Under the lid of a battery cell, one part must keep the live metal off the lid, hold two wound cores down (4.8 kg wet, any way up) and let gas from the whole headspace reach the vent. Take the centre of the lid's underside as datum, x along the lid. Pole flanges 28 mm across at x = ±61.5 reach 3.6 mm down; current collectors lie with their tops at that depth, over |x| 17 to 77 and |y| up to 31, each with a slot 14 mm wide along y = 0 from its inner end out to |x| = 35; the cores' tops are 12.7 mm down. The vent window, 21 mm in x by 33 in y, is central, and a filling boss 11 mm across is at x = -28. A PP film sleeve, 170.4 x 68.6 mm inside, is fixed to the part's edge. It is soaked in electrolyte. Yearly need: 1,000,000.

PP resists the electrolyte and seals to a film sleeve, and injection moulding makes the plate and its supports in one shot. Walls are about 0.9 mm.

The plate fills the sleeve at 170.4 x 68.6 mm, with a 5 mm skirt for the seal. Holes of 28.6 mm clear the flanges, and one of 13 mm clears the filling boss.

The cores can be reached between and beyond the collectors. A basket 29 mm wide therefore goes down the middle, and a foot 5 mm wide at x = ±80.5 at each end. All are 64 mm long, 12.7 mm deep, hollow from above and drafted 3°. Four ribs 3.6 mm deep stand on the collectors and hold the plate against the lid.

The basket lies under the vent. Eight slots, 4.5 mm wide and 7.5 mm high, cut its floor and both walls, with 3 mm webs. With their draft the slots average 4.37 mm wide, so the two walls give the gas 2 x 8 x 4.37 x 7.5 = 524 mm².

CAD program (build123d, mm):

```python
"""Lower insulator."""

from build123d import *

HEIGHT = 204.5
POLE_X = 61.5
CORNER_R = 3
DOWN = (0, 0, -1)
WRAP_T = 0.15
PATCH_T = 0.3
BASE_T = 1
LID_T = 3
LID_TOP = HEIGHT - PATCH_T - WRAP_T
LID_Z = LID_TOP - LID_T
POLES = [(-POLE_X, 0), (POLE_X, 0)]
FILL_X = -28
FLANGE_D, FLANGE_T = 28, 2
SEAL_T = 1.6
DRAFT, BLEND_R = 1, 0.3
SEPARATOR_H = 186
FOLD_T = 0.1
SPACER_T = 1
BAG_T = 0.1
BAG_W = 170.4
BAG_D = 68.6
BAG_Z = WRAP_T + BASE_T + SPACER_T
CORE_Z = BAG_Z + BAG_T + FOLD_T + SEPARATOR_H / 2
FOIL_X = 42.5
FOIL_W = 50
TRAY_T, SKIRT_H, FLANGE_PLAY, REST_Y = 0.9, 5, 0.3, 26
FOOT_W, BASKET_W, TROUGH_L, TROUGH_R, TROUGH_DRAFT, FOOT_X = 5, 29, 64, 2, 3, 80.5
TROUGH_H = LID_Z - CORE_Z - SEPARATOR_H / 2
WELL_ROOM, GAS_W, GAS_H, GAS_GRID = 13, 4.5, 7.5, (0, 7.5, 1, 8)


def troughs(inset):
    """The lower insulator's two feet and its basket under the vent, which hold the cores down."""
    with BuildPart() as form:
        with BuildSketch():
            RectangleRounded(BASKET_W - 2 * inset, TROUGH_L - 2 * inset, TROUGH_R - inset)
            with GridLocations(2 * FOOT_X, 0, 2, 1):
                RectangleRounded(FOOT_W - 2 * inset, TROUGH_L - 2 * inset, TROUGH_R - inset)
        extrude(amount=TROUGH_H - inset, dir=DOWN, taper=TROUGH_DRAFT)
        fillet(form.edges().group_by(Axis.Z)[0], BLEND_R + TRAY_T - inset)
    return form.part


with BuildPart() as tray:
    with BuildSketch():
        RectangleRounded(BAG_W, BAG_D, CORNER_R)
    extrude(amount=SKIRT_H, dir=DOWN, taper=DRAFT / 2)
    with BuildSketch(Plane.XY.offset(-SKIRT_H)):
        RectangleRounded(BAG_W - 2 * TRAY_T, BAG_D - 2 * TRAY_T, CORNER_R - TRAY_T)
    extrude(amount=SKIRT_H - TRAY_T, taper=DRAFT, mode=Mode.SUBTRACT)
    fillet(tray.edges().filter_by(Plane.XY).group_by(Axis.Z)[1], BLEND_R)
    add(troughs(0))
    add(troughs(TRAY_T), mode=Mode.SUBTRACT)
    # four ribs stand on the current collectors, away from the pole flanges, and hold the tray against the lid
    with BuildSketch(), GridLocations(2 * FOIL_X, 2 * REST_Y, 2, 2):
        Rectangle(FOIL_W, TRAY_T)
    extrude(amount=SEAL_T + FLANGE_T, dir=DOWN, taper=DRAFT)
    with Locations(POLES):
        Hole(FLANGE_D / 2 + FLANGE_PLAY)
    with Locations((FILL_X, 0)):
        Hole(WELL_ROOM / 2)
    # slots through the basket's floor and both walls lead gas from the whole headspace to the vent
    with BuildSketch(Plane.XY.offset(-TROUGH_H)), GridLocations(*GAS_GRID):
        Rectangle(BASKET_W + TRAY_T, GAS_W)
    extrude(amount=GAS_H, taper=DRAFT, mode=Mode.SUBTRACT)

result = tray.part
```
